Four of these hold the whole upper half of a robot above a laser scanner that looks out between them. Each stands between two steel plates that face each other 46 mm apart; datum is the lower plate's top. Both plates have a 6.6 mm hole on the post's axis, and are fixed from their far sides.

The scanner turns on an axis about 163 mm away, and its beam crosses 36 mm above datum. Each post may hide no more than 5 degrees, and should return as little light as possible.

A push on the mast puts up to 250 N of pull or pressure along a post, and some 16 N across it. All four must be equally long, or the mast leans. Indoors, 600 a year.

The shadow sets the diameter: 5 degrees at 163 mm is 14 mm. A 12 mm round hides 4.2 degrees and leaves 3 mm of metal round an M6 thread. Round bar also looks the same from every side, so the post needs no orientation.

It is turned from bright 6061-T6 bar, 46 mm long. Facing both ends on the lathe gives four equal lengths and square seats. Each end has an M6 thread 19 mm deep. The two core drillings meet in the middle.

The side load gives 16 N x 23 mm = 0.37 N m on 159 mm³, about 2 MPa, and 250 N along the post is just as harmless. Steel would gain nothing.

The surface is anodised black, so less of the beam is thrown back at the scanner. Both ends have 0.5 mm chamfers.

CAD program (CadQuery, mm):

```python
"""Slit post."""

import cadquery as cq

POST_D = 12
POST_THREAD = 19
MIDDLE_Z = 250
DECK_PLATE_Z, DECK_PLATE_T = 301, 5  # its top face
DECK_UNDER = DECK_PLATE_Z - DECK_PLATE_T
POST_L = DECK_UNDER - MIDDLE_Z
d = POST_D
length = POST_L

bar = (
    cq.Workplane("XY")
    .circle(d / 2)
    .extrude(length)
    .edges("%CIRCLE")
    .chamfer(0.5)
    .faces(">Z")
    .workplane()
    .hole(5)
)
for end in (">Z", "<Z"):
    bar = bar.faces(end).workplane().hole(6, POST_THREAD)

result = bar
```
